Please design the top half of a toy quadcopter's body, 200,000 a year. Datum: body centre on the seam, nose +x, up +z. Arms point to 45° and every 90°; r runs along them.

- Lower half: flush at the seam. Arm half width is 780/r mm from r 28 to 68, then falls to 10 at r 80. Nose at x 53, tail at x -44. Screws of 1.7 mm come from below at (0, ±28.5), into sockets 3.7 wide, and at r 65, where a light strip with its top at z -2.8 must be clamped.
- Motor covers start at r 86.2. Shared 1.4 mm screws at r 88.5, 6.1 either side; the covers' bosses end at z 2.6.
- Canopy: 3 mm bosses at x 34 and -9, ending at z 18.2, screwed from inside.
- Tail switch: on the midline, x -43 to -38, top at z 0.9, to be held down.

Blades sweep above z 18 beyond r 46. Each rotor lifts 0.44 N at r 115. Electronics inside get warm. The factory fills nothing this large below 0.9 mm.

The load is small: 0.44 N x 87 mm = 38 N mm at an arm's root. So the wall is the factory's least, 0.9 mm. I mould the shell in ABS, which is stiff and takes tapping screws. Everything draws straight up, with 2° on the skin at the seam.

Bosses 3.5 mm wide at the foot fit the sockets at the sides. The same boss on each arm reaches down to z -2.8, so one screw closes the shell and clamps the light strip.

At each arm's end two eyes, 2.6 mm thick, reach under the motor cover. The shared screws pass through them and tie the joint. Ribs behind the eyes carry them into the skin.

The canopy's bosses drop into wells 3.2 mm wide, with 1 mm of floor for the screw heads. A rib at the tail comes down onto the switch. Six slots in each arm let warm air out. The two shoulder blisters are part of the skin.

The model, in CadQuery:

```python
"""Upper shell."""

import math
import cadquery as cq

ARMS = (45, 135, 225, 315)  # front left, rear left, rear right, front right
ROTOR = 115  # centre to rotor axis
WALL = 0.9
DRAFT = 0.7
LEAN_ANGLE = 2  # draft of the skin at the seam
LEAN = math.tan(math.radians(LEAN_ANGLE))
FLARE = 780  # station x half width, where the arms sweep into each other
WAIST = math.sqrt(FLARE)
ARM = [(10, FLARE / 10, 15, 2.3, 17.5, 2), (30, FLARE / 30, 14.3, 2.3, 17, 2), (45, FLARE / 45, 12.5, 2.3, 16, 2), (55, FLARE / 55, 11.5, 2.3, 14.3, 2),
       (68, 11.5, 10.5, 2.3, 11.5, 2.1), (80, 10, 10, 2.3, 9.2, 2.2), (90, 9.3, 9.5, 2.3, 7.8, 2.3), (96, 9.3, 9.5, 2.4, 7.5, 2.4),
       (100, 10, 9.7, 2.5, 8.1, 2.5), (105, 11.7, 10.2, 2.6, 9.2, 2.7), (110, 13.1, 10.7, 2.7, 9.8, 2.9), (ROTOR, 13.5, 10.8, 2.7, 10, 3)]
POD_TIP = 17  # rotor axis to the pod's outer end
COVER_FROM = 86
JOINT_X, JOINT_Y, EYE_D, EYE_H = 88.5, 6.1, 3.3, 2.6  # two screws tie the lower shell, the upper shell's eyes and the motor cover together
VENTS, VENT_SIZE, VENT_ANGLE = (60, 64.5, 69), (5.5, 1.6), 65
TAIL, NOSE_FROM, NOSE = -44, 22, 31
CABIN = [(TAIL - 2, 13.6, 8, 3), (-41, 17, 12, 3), (-35, 20.5, 15.5, 3.4), (-27, 23, 19, 4), (-14, 22.5, 22, 3.2), (0, 21.5, 23.5, 2.7), (12, 20.5, 24, 2.6), (NOSE_FROM, 20.5, 24, 2.6)]
BLISTER_AT, BLISTER_R, BLISTER_L = (0, 18.5, 9.3), 11, 46
CANOPY_BOSSES, CANOPY_BOSS_D, CANOPY_BOSS_Z = (34, -9), 3, 18.2  # along the middle
PLAY = 0.2
BODY_SCREW = (1.7, 6)
ARM_SCREW = (1.7, 8)
JOINT_SCREW = (1.4, 7)
CANOPY_SCREW = (1.4, 4)
JOINT_SCREWS = [(JOINT_X, JOINT_Y), (JOINT_X, -JOINT_Y)]
LEG_SCREWS = (40, 51)
SIDE_SCREW = 28.5
SHELL_SCREWS = [(0, SIDE_SCREW), (0, -SIDE_SCREW)]
SCREW_FLOOR = 1
BODY_BOSS = 3.5
LENS_X = 81
LENS_SEAT = -4.5
LENS_WALL = 0.9
STRIP_SCREW = -16
STRIP_T = 0.8
ARM_SCREW_X, STRIP_TOP = LENS_X + STRIP_SCREW, LENS_SEAT + LENS_WALL + STRIP_T  # one screw joins the shells there, through lens and strip
SWITCH_W = 4.4
SWITCH_H = 4.5
SWITCH_X, SWITCH_Z = TAIL + WALL + SWITCH_H + 0.2, -1.3


def between(rows, x):
    """The row at x, on curves that pass through the given rows and never overshoot them."""
    x = min(max(x, rows[0][0]), rows[-1][0])
    k = min(sum(r[0] <= x for r in rows), len(rows) - 1) - 1
    rate = lambda i, c: (rows[i + 1][c] - rows[i][c]) / (rows[i + 1][0] - rows[i][0])

    def slope(i, c):
        p, q = rate(max(i - 1, 0), c), rate(min(i, len(rows) - 2), c)
        return 2 * p * q / (p + q) if p * q > 0 else 0

    h = rows[k + 1][0] - rows[k][0]
    t = (x - rows[k][0]) / h
    return [(1 + 2 * t) * (1 - t) ** 2 * rows[k][c] + t * (1 - t) ** 2 * h * slope(k, c) + t * t * (3 - 2 * t) * rows[k + 1][c] + t * t * (t - 1) * h * slope(k + 1, c)
            for c in range(1, len(rows[0]))]


def steps(a, b, count):
    return [a + (b - a) * k / count for k in range(count + 1)]


def crown(form, ridge, rim, wall):
    """One section of a skin, from its ridge down to its rim at the seam. form(x, y) gives the share of the half width, the height and the fullness."""
    def level(x, y, z):
        share, high, n = form(x, y)
        return abs(share) ** n + abs(z / high) ** n

    fine = []
    for t in steps(0, 1, 60):
        x, y = (a + (b - a) * (1 - (1 - t) ** 3) for a, b in zip(ridge, rim))
        share, high, n = form(x, y)
        fine.append((x, y, high * max(1 - share ** n, 0) ** (1 / n) * (t < 1)))
    run = [0]
    for a, b in zip(fine, fine[1:]):
        run.append(run[-1] + math.dist(a, b))
    points = []
    for s in steps(0, run[-1], 7):
        i = min(sum(r <= s for r in run), 60) - 1
        x, y, z = (a + (b - a) * (s - run[i]) / (run[i + 1] - run[i]) for a, b in zip(fine[i], fine[i + 1]))
        e = 1e-3
        out = cq.Vector(level(x + e, y, z) - level(x - e, y, z), level(x, y + e, z) - level(x, y - e, z), level(x, y, z + e) - level(x, y, z - e)).normalized()
        points.append(cq.Vector(x, y, z) - out * wall - cq.Vector(out.x, out.y, 0) * (LEAN * z))
    across = (cq.Vector(*rim, 0) - cq.Vector(*ridge, 0)).normalized()
    return points, [across * (run[-1] / 7), (across * LEAN - cq.Vector(0, 0, 1)) * (run[-1] / 7)]


def curved_face(shape):
    return cq.Workplane(obj=shape).faces("not %PLANE").val()


def skin_faces(sections, tip, wall):
    """The skin on the +y side through the sections, and the dome that closes it over the length tip."""
    last, _ = sections[-1]
    x, half = last[0].x, last[-1].y
    last[:] = [cq.Vector(x, p.y, p.z) for p in last]
    curves = [cq.Edge.makeSpline(points, tangents=ways, parameters=list(range(8)), scale=False) for points, ways in sections]
    skin = cq.Solid.makeLoft([cq.Wire.assembleEdges([c]) for c in curves])
    stretch = (tip - wall) / half
    middle = cq.Vector(x, 0, 0)
    outline = cq.Wire.assembleEdges([curves[-1], cq.Edge.makeLine(last[-1], middle), cq.Edge.makeLine(middle, last[0])])
    dome = cq.Solid.revolve(cq.Face.makeFromWires(outline), -90, middle, cq.Vector(x, 0, 1))
    return [curved_face(skin), curved_face(dome).transformGeometry(cq.Matrix([[stretch, 0, 0, x * (1 - stretch)], [0, 1, 0, 0], [0, 0, 1, 0]]))]


def closed(faces):
    """The solid between a skin and the plane of the seam."""
    rim = [e for f in faces for e in f.Edges() if abs(e.positionAt(0.3).z) + abs(e.positionAt(0.7).z) < 1e-4]
    seam = cq.Face.makeFromWires(cq.Wire.combine(rim, 1e-4)[0])
    return cq.Solid.makeSolid(cq.Shell.makeShell([*faces, seam])).fix()


def arm_half(x):
    return between([(r[0], r[0] * r[1]) for r in ARM], x)[0] / x


def frame_skin(wall=0.0):
    """Four arms with their pods, above the seam; with a wall, the room inside. One arm lies along +x."""
    def form(x, y):
        row = between(ARM, math.hypot(x, y))
        return (y * x / FLARE if x < WAIST else y / arm_half(x), *row[1:3])

    stations = [*steps(WAIST, 88, 14)[:-1], *steps(88, ROTOR, 9)]
    sections = [crown(form, (x - WAIST * max(1 - (x - WAIST) / 50, 0) ** 3, 0), (x, arm_half(x)), wall) for x in stations]
    half = skin_faces(sections, POD_TIP, wall)
    arm = half + [f.mirror("XZ") for f in half]
    return closed([f.rotate((0, 0, 0), (0, 0, 1), a) for f in arm for a in (0, 90, 180, 270)])


def cabin_skin(wall=0.0):
    """The cabin with its nose above the seam."""
    def form(x, y):
        half, high, n = between(CABIN, x)
        return y / half, high, n

    sections = [crown(form, (x, 0), (x, between(CABIN, x)[0]), wall) for x in steps(CABIN[0][0] - 4, NOSE_FROM, 18)]
    half = skin_faces(sections, NOSE, wall)
    back = min(half[0].Edges(), key=lambda e: e.positionAt(0.5).x)
    foot = max(back.Vertices(), key=lambda v: v.Y).Center()
    end = cq.Face.makeFromWires(cq.Wire.assembleEdges([back, back.mirror("XZ"), cq.Edge.makeLine(foot, cq.Vector(foot.x, -foot.y, 0))]))
    return closed([*half, *(f.mirror("XZ") for f in half), end])


def behind_tail(wall):
    """All that lies behind the tail's face, which leans in above and below the seam."""
    x = TAIL + wall
    return (
        cq.Workplane("XZ", origin=(0, 25, 0))
        .polyline([(x, 0), (x + 30 * LEAN, 30), (x - 20, 30), (x - 20, -30), (x + 30 * LEAN, -30)])
        .close()
        .extrude(50)
    )


def blisters(wall):
    a, b = BLISTER_L / 2 - wall, BLISTER_R - wall
    blister = (
        cq.Workplane("XY")
        .moveTo(a, 0)
        .ellipseArc(a, b, 0, 180)
        .close()
        .revolve(220, (0, 0, 0), (1, 0, 0))
        .rotate((0, 0, 0), (1, 0, 0), -20)
    )
    x, y, z = BLISTER_AT
    return cq.Workplane().add([blister.translate((x, s * y, z)).val() for s in (1, -1)])


def post(x, y, root, tip, d, draft=DRAFT):
    """A boss, peg or core pin: d across at its tip, and drafted toward its root."""
    at = cq.Location(cq.Plane((x, y, tip), (0.8, 0.6, 0), (0, 0, math.copysign(1, root - tip))))
    high = abs(root - tip)
    if draft:
        return cq.Solid.makeCone(d / 2, d / 2 + high * math.tan(math.radians(draft)), high).moved(at)
    return cq.Solid.makeCylinder(d / 2, high).moved(at)


def rib(a, b, root, tip, thick=WALL, draft=DRAFT):
    """A rib from a to b in plan: thick at its tip, and drafted toward its root."""
    a, b = cq.Vector(*a, 0), cq.Vector(*b, 0)
    u = (b - a).normalized()
    v = cq.Vector(-u.y, u.x, 0)
    ends = [(tip, 0), (root, abs(root - tip) * math.tan(math.radians(draft)))]
    outlines = [[p + u * (g * i) + v * ((thick / 2 + g) * j) + cq.Vector(0, 0, z) for p, i, j in ((a, -1, -1), (b, 1, -1), (b, 1, 1), (a, -1, 1))] for z, g in ends]
    return cq.Solid.makeLoft([cq.Wire.makePolygon(points, close=True) for points in outlines], True)


def on_arms(shapes):
    return cq.Workplane().add([s.rotate((0, 0, 0), (0, 0, 1), a) for a in ARMS for s in shapes])


def pilot(screw):
    return round(0.78 * screw[0] * 20) / 20


def cover_zone(lean=-0.3, reach=20):
    """What the motor cover takes of the upper skin. Both ends are drafted, so either piece lifts off alone."""
    return (
        cq.Workplane("XZ", origin=(0, reach, 0))
        .polyline([(COVER_FROM, -1), (140, -1), (140, 25), (COVER_FROM + lean, 25)])
        .close()
        .extrude(2 * reach)
        .val()
    )


def upper_skin(wall=0.0):
    cabin = cq.Workplane(obj=cabin_skin(wall)).cut(behind_tail(wall))
    return (
        cq.Workplane(obj=frame_skin(wall).rotate((0, 0, 0), (0, 0, 1), ARMS[0]))
        .union(cabin)
        .union(blisters(wall))
    )


def arm_vents():
    slots = []
    for x in VENTS:
        for s in (1, -1):
            slot = (
                cq.Workplane("XY", origin=(x, s * 0.58 * arm_half(x), 13))
                .slot2D(*VENT_SIZE, s * VENT_ANGLE)
                .extrude(-10, taper=1)
            )
            slots.append(slot.val())
    return on_arms(slots)


def canopy_wells():
    return [post(x, 0, 26, CANOPY_BOSS_Z, CANOPY_BOSS_D + PLAY) for x in CANOPY_BOSSES]


def joint_eyes():
    """Two eyes that reach under the motor cover."""
    length = JOINT_X - COVER_FROM + 1
    return (
        cq.Workplane("XY")
        .pushPoints(JOINT_SCREWS)
        .circle(EYE_D / 2)
        .extrude(EYE_H)
        .pushPoints([(x - length / 2, y) for x, y in JOINT_SCREWS])
        .rect(length, EYE_D)
        .extrude(EYE_H)
        .pushPoints(JOINT_SCREWS)
        .circle(JOINT_SCREW[0] / 2 + 0.1)
        .cutBlind(EYE_H)
        .val()
    )


def make_upper_shell():
    bosses = [post(x, y, 22, 0, BODY_BOSS) for x, y in SHELL_SCREWS] + [post(x, 0, 25, CANOPY_BOSS_Z - SCREW_FLOOR, CANOPY_BOSS_D + PLAY + 2 * WALL) for x in CANOPY_BOSSES]
    roots = [shape for _, y in JOINT_SCREWS for shape in (rib((COVER_FROM, 0.7 * y), (COVER_FROM, 2 * y), 14, 0, 2.4), rib((COVER_FROM - 5, y), (COVER_FROM, y), 14, 0))]
    ribs = on_arms([rib((LEG_SCREWS[1], -18), (LEG_SCREWS[1], 18), 14, 8.5), *roots])
    ribs.add(rib((TAIL, 0), (SWITCH_X - 1, 0), 16, SWITCH_Z + SWITCH_W / 2))  # keeps the switch down
    room = upper_skin(WALL).cut(cq.Workplane().add(bosses).add(ribs))
    return (
        upper_skin()
        .cut(room)
        .cut(on_arms([cover_zone()]))
        .union(on_arms([post(ARM_SCREW_X, 0, 10.1, STRIP_TOP, BODY_BOSS), joint_eyes()]))
        .cut(arm_vents())
        .cut(cq.Workplane().add([post(x, y, -1, 7, pilot(BODY_SCREW) - 0.15) for x, y in SHELL_SCREWS]))
        .cut(on_arms([post(ARM_SCREW_X, 0, STRIP_TOP - 1, 4, pilot(ARM_SCREW) - 0.15)]))
        .cut(cq.Workplane().add([*canopy_wells(), *[post(x, 0, 20, 15, CANOPY_SCREW[0] + 0.2, 0) for x in CANOPY_BOSSES]]))
    )


result = make_upper_shell()
```
